This part carries a servo motor's optical encoder and closes the motor's rear. 10,000 a year, IP65, 90 °C. z = 0 is its seat on the motor, rearward positive.

- Motor: recess 72 mm, 3.5 deep, its mouth widened to 76 mm for the first 1.2 mm, where a cord 1.5 mm thick, 72 mm inside diameter, seals against the seat; four M3 screws on 88 mm, 43° either side of X, which pass through from behind; 2 mm dowel at (-44, 0). A 35 mm coupling turns in front.
- Encoder shaft: two bearings 8 × 16 × 5, at z = 1 to 6 and 8 to 13, their outer rings bonded with 0.03 mm for glue. A flange of the shaft turns from z = 13.5.
- Glass disc, 39 mm, at z = 14.5 to 15.5.
- Circuit board: underside at z = 17.5, with M3 screws at radius 24.5 and 60°, 180°, 300°.
- Cap: 98 mm flange at z = 4.5, 72 mm inside, four M3 on 88 mm at 55° either side of X, sealed by a cord 1.5 mm thick, 79 mm inside diameter.

Bearings, disc and board must keep their places to each other, so one piece holds them all. With a hub and three posts on a plate, it is die-cast in A380, then turned and drilled.

The plate is 98 mm across and 4.5 mm thick at its rim. A pilot of 71.94 mm, 3 long, centres it on the motor and stops short of the recess floor. The motor's cord lies round the pilot, and the flat seat squeezes it by a fifth. Both bearings share one 16.03 mm bore, so they line up, and a 1 mm lip stops the first. The hub ends at z = 13, 0.5 mm below the turning flange.

The board stands on three 6 mm posts, tapped M3, which pass the disc with 1.8 mm to spare. The screws to the motor get 3.4 mm clear holes, and the cap's screws get threads in the plate. A groove 2 mm wide and 1.2 deep squeezes the cap's 1.5 mm cord by a fifth.

The model, in OpenSCAD:

```openscad
// Encoder base.

$fn = 180;
eps = 0.01;

PILOT_PLAY = 0.06;
GLUE_GAP = 0.03;
LEAD_IN = 0.5;
STOCK = 0.5;  // left on cast faces that are machined
CORE_DRAFT = 2.5;
CAST_R = 1;
// O-rings, squeezed by a fifth
CORD = 1.5;
GROOVE_W = 2;
GROOVE_DEPTH = 1.2;
CLEARANCE = 3.4;  // M3
TAP_DRILL = 2.5;  // M3
ENCODER_BEARING = [8, 16, 5];
ENCODER_D = 98;
RECESS_D = 72;
BASE_T = 4.5;
SCREW_CIRCLE = 88;
MOUNT_ANGLE = 43;
CAP_SCREW_ANGLE = 55;
DOWEL_D = 2;
BASE_WEB_T = 3.5;
BASE_PILOT_H = 3;
BASE_PILOT_BORE = 65;
BASE_HUB_D = 22;
BASE_LIP_D = 14;
BASE_LIP_T = 1;
BEARING_GAP = 2;
POST_R = 24.5;
POST_D = 6;
POST_ANGLES = [60, 180, 300];
POST_TOP = 17.5;
POST_THREAD = 6;
POST_DRILL = 7.5;
BASE_HUB_TOP = BASE_LIP_T + 2 * ENCODER_BEARING[2] + BEARING_GAP;
CAP_D = 74;
CAP_T = 1;
CAP_CORD_D = 79;

function polar(radius, angle) = radius * [cos(angle), sin(angle)];

// How far a wall with that draft moves over a depth.
function lean(depth, angle) = depth * tan(angle);

// Four angles, mirrored about X and Y.
function both_sides(angle) = [angle, 180 - angle, 180 + angle, 360 - angle];

ENCODER_HOLES = [for (a = both_sides(MOUNT_ANGLE)) polar(SCREW_CIRCLE / 2, a)];
CAP_HOLES = [for (a = both_sides(CAP_SCREW_ANGLE)) polar(SCREW_CIRCLE / 2, a)];
DOWEL = [-SCREW_CIRCLE / 2, 0];
POSTS = [for (a = POST_ANGLES) polar(POST_R, a)];

function xy(c) = [c[0], c[1]];
function unit(v) = v / norm(v);

// The arc that rounds corner p between its neighbours a and b.
function corner_arc(a, p, b, r, steps = 12) =
    let (
        u = unit(a - p),
        v = unit(b - p),
        half = acos(u * v) / 2,
        centre = p + unit(u + v) * r / sin(half),
        start = p + u * r / tan(half) - centre,
        from = atan2(start[1], start[0]),
        sweep = (cross(-u, v) > 0 ? 1 : -1) * (180 - 2 * half)
    )
    [for (i = [0 : steps]) centre + polar(r, from + sweep * i / steps)];

// A face through the corners; a third number rounds a corner.
module outline(corners) {
    n = len(corners);
    polygon([
        for (i = [0 : n - 1])
            let (c = corners[i])
            each len(c) > 2
                ? corner_arc(xy(corners[(i + n - 1) % n]), xy(c), xy(corners[(i + 1) % n]), c[2])
                : [c]
    ]);
}

// A round piece, from half of its section.
module turned(corners) {
    rotate_extrude() outline(corners);
}

// A drilled hole that goes down from z = 0, tapped to a depth.
module tapped_hole(thread, depth, drill, drill_depth) {
    r = drill / 2;
    turned([
        [0, 1], [thread / 2, 1], [thread / 2, -depth], [r, -depth],
        [r, -drill_depth], [0, -drill_depth - lean(r, 20)]
    ]);
}

BASE_BORE_R = (ENCODER_BEARING[1] + GLUE_GAP) / 2;
BASE_BORE = [
    [BASE_LIP_D / 2, -1],
    [BASE_LIP_D / 2, BASE_LIP_T],
    [BASE_BORE_R, BASE_LIP_T],
    [BASE_BORE_R, BASE_HUB_TOP - 0.3],
    [BASE_BORE_R + 0.3, BASE_HUB_TOP]
];
BASE_PILOT_R = (RECESS_D - PILOT_PLAY) / 2;
BASE_PILOT = [
    [BASE_PILOT_R, 0],
    [BASE_PILOT_R, LEAD_IN - BASE_PILOT_H],
    [BASE_PILOT_R - LEAD_IN, -BASE_PILOT_H]
];
BASE_LAND_R = CAP_D / 2 - 2 * CAP_T;

module base_casting() {
    low = -BASE_PILOT_H - STOCK;
    top = BASE_T + STOCK;
    hub_top = BASE_HUB_TOP + STOCK;
    post_top = POST_TOP + STOCK;
    rim = ENCODER_D / 2 + STOCK;
    pilot_r = RECESS_D / 2 + STOCK;
    bore_r = BASE_BORE_R - STOCK / 2;
    lip_r = BASE_LIP_D / 2 - STOCK;
    post_foot_r = POST_D / 2 + lean(post_top - BASE_WEB_T, CORE_DRAFT);

    turned([
        [lip_r - 0.4, 0],
        [BASE_PILOT_BORE / 2 - 0.4, 0, CAST_R],
        [BASE_PILOT_BORE / 2, low, 0.8],
        [pilot_r, low],
        [pilot_r + 0.3, -STOCK, 0.8],
        [rim + 0.3, -STOCK],
        [rim, top],
        [BASE_LAND_R, top],
        [BASE_LAND_R - 1, BASE_WEB_T],
        [BASE_HUB_D / 2 + lean(hub_top - BASE_WEB_T, 3), BASE_WEB_T, 0.8],
        [BASE_HUB_D / 2, hub_top],
        [bore_r, hub_top],
        [bore_r - lean(hub_top - BASE_LIP_T, 3), BASE_LIP_T + STOCK],
        [lip_r, BASE_LIP_T + STOCK]
    ]);

    // posts for the board, rooted in the web
    for (p = POSTS)
        translate(p)
            turned([
                [0, BASE_WEB_T / 2],
                [post_foot_r + 1, BASE_WEB_T / 2],
                [post_foot_r + 1, BASE_WEB_T],
                [post_foot_r, BASE_WEB_T, 0.8],
                [POST_D / 2, post_top],
                [0, post_top]
            ]);
}

module through_holes(diameter, places) {
    for (p = places)
        translate([p[0], p[1], -eps])
            cylinder(d = diameter, h = BASE_T + 2 * eps);
}

rim = ENCODER_D / 2;
under = -BASE_PILOT_H - 2;
over = POST_TOP + 2;

difference() {
    base_casting();

    // bore, hub face and post tops
    turned([
        [0, -1],
        each BASE_BORE,
        [BASE_HUB_D / 2 + 2, BASE_HUB_TOP],
        [BASE_HUB_D / 2 + 2, POST_TOP],
        [rim, POST_TOP],
        [rim, over],
        [0, over]
    ]);

    // land, rim and pilot
    turned([
        [BASE_HUB_D, under],
        [rim + 2, under],
        [rim + 2, BASE_T + 2],
        [BASE_LAND_R - 3, BASE_T + 2],
        [BASE_LAND_R - 3, BASE_T],
        [rim, BASE_T],
        [rim, 0],
        each BASE_PILOT,
        [BASE_HUB_D, -BASE_PILOT_H]
    ]);

    through_holes(CLEARANCE, ENCODER_HOLES);
    through_holes(3, CAP_HOLES);
    through_holes(DOWEL_D, [DOWEL]);

    // groove for the cap's O-ring
    translate([0, 0, BASE_T - GROOVE_DEPTH])
        linear_extrude(GROOVE_DEPTH + eps)
            difference() {
                circle(d = CAP_CORD_D + CORD + GROOVE_W);
                circle(d = CAP_CORD_D + CORD - GROOVE_W);
            }

    for (p = POSTS)
        translate([p[0], p[1], POST_TOP])
            tapped_hole(3, POST_THREAD, TAP_DRILL, POST_DRILL);
}
```
